All cables and air lines enter a robot arm through this closure at the back of its cast base. Positions are in mm from its centre, with x to the left and y down as seen from outside.
- Base: an opening of 336 x 160, its middle at (0, 4), in a flat face of 406 x 206. M6 threads at x = ±62 and ±187, y = ±91, and at (±187, 0). A 2 mm rubber gasket lies between.
- Two sockets, centred at (-95, -35) and (-95, 40): bodies 110 x 34, screws at ±65, ±16.
- A battery box at (95, 0): body 84 x 84, screws at ±50, ±60.
- These have 4 mm flanges and come with M4 x 10 screws, without nuts.
- Two M16 bulkhead air couplings at (0, 5) and (0, 50), and an M6 earth screw at (0, -55).
- IP54, hands and boots. It is too large for our edge tumbler.
- 3,000 a year.

Nothing here needs a third dimension, so it is a flat plate: mild steel, cut on the laser with all its windows in one go, then painted. It measures 398 x 202 mm and stays just inside the base's face, so no edge overhangs to catch a boot.

The thickness comes from the screws. An M4 x 10 through a 4 mm flange leaves 6 mm, so the plate is 6 mm thick and tapped, which gives one and a half diameters of thread and needs no nuts. That thickness also keeps the plate flat between its ten M6 screws, which stand 125 mm apart at most, so the gasket is pressed all the way round.

The windows are 1 mm larger than the bodies on every side, and the flanges cover that gap. The earth screw has its own M6 thread. Paint would insulate its cable lug, so a 16 mm circle round it on the inner face is masked before painting, and all threads are plugged. Since the tumbler can't take the plate, both outer rims get a 0.4 mm chamfer on the mill.

The model, in CadQuery:

```python
"""Connector panel."""

import cadquery as cq


def grid(us, vs):
    return [(u, v) for u in us for v in vs]


CLEAR = {4: 4.5, 5: 5.5, 6: 6.6, 8: 9, 10: 11, 12: 13.5, 16: 17.5, 20: 24}

BREAK = 0.4


def around(at, places):
    return [(at[0] + u, at[1] + v) for u, v in places]


PANEL_SCREWS = grid((-187, -62, 62, 187), (-91, 91)) + grid((-187, 187), (0,))
PANEL_SOCKETS, PANEL_WINDOW = [(-95, -35), (-95, 40)], (112, 36)
SOCKET_SCREWS = grid((-65, 65), (-16, 16))  # size 24B bulkhead housing
BATTERY_BOX, BATTERY_SCREWS = (95, 0), grid((-50, 50), (-60, 60))
EARTH_STUD = (0, -55)
AIR_INLETS = [(0, 5), (0, 50)]
PLATE = 6


def windows(places, size, r=3):
    return cq.Workplane("XY").pushPoints(places).rect(*size).extrude(PLATE).edges("|Z").fillet(r)


PANEL_THREADS = [p for at in PANEL_SOCKETS for p in around(at, SOCKET_SCREWS)] + around(BATTERY_BOX, BATTERY_SCREWS)

panel = (
    cq.Workplane("XY")
    .box(398, 202, PLATE, centered=(True, True, False))
    .edges("|Z").fillet(10)
    .faces("|Z").edges().chamfer(BREAK)
)

panel = panel.cut(windows(PANEL_SOCKETS, PANEL_WINDOW)).cut(windows([BATTERY_BOX], (86, 86), 14))

result = (
    panel.faces(">Z").workplane(origin=(0, 0, PLATE))
    .pushPoints(PANEL_SCREWS).hole(CLEAR[6])  # panel screws
    .pushPoints(PANEL_THREADS).hole(4)  # socket screws
    .pushPoints([EARTH_STUD]).hole(6)  # earth screw
    .pushPoints(AIR_INLETS).hole(CLEAR[16])  # air inlets
)
```
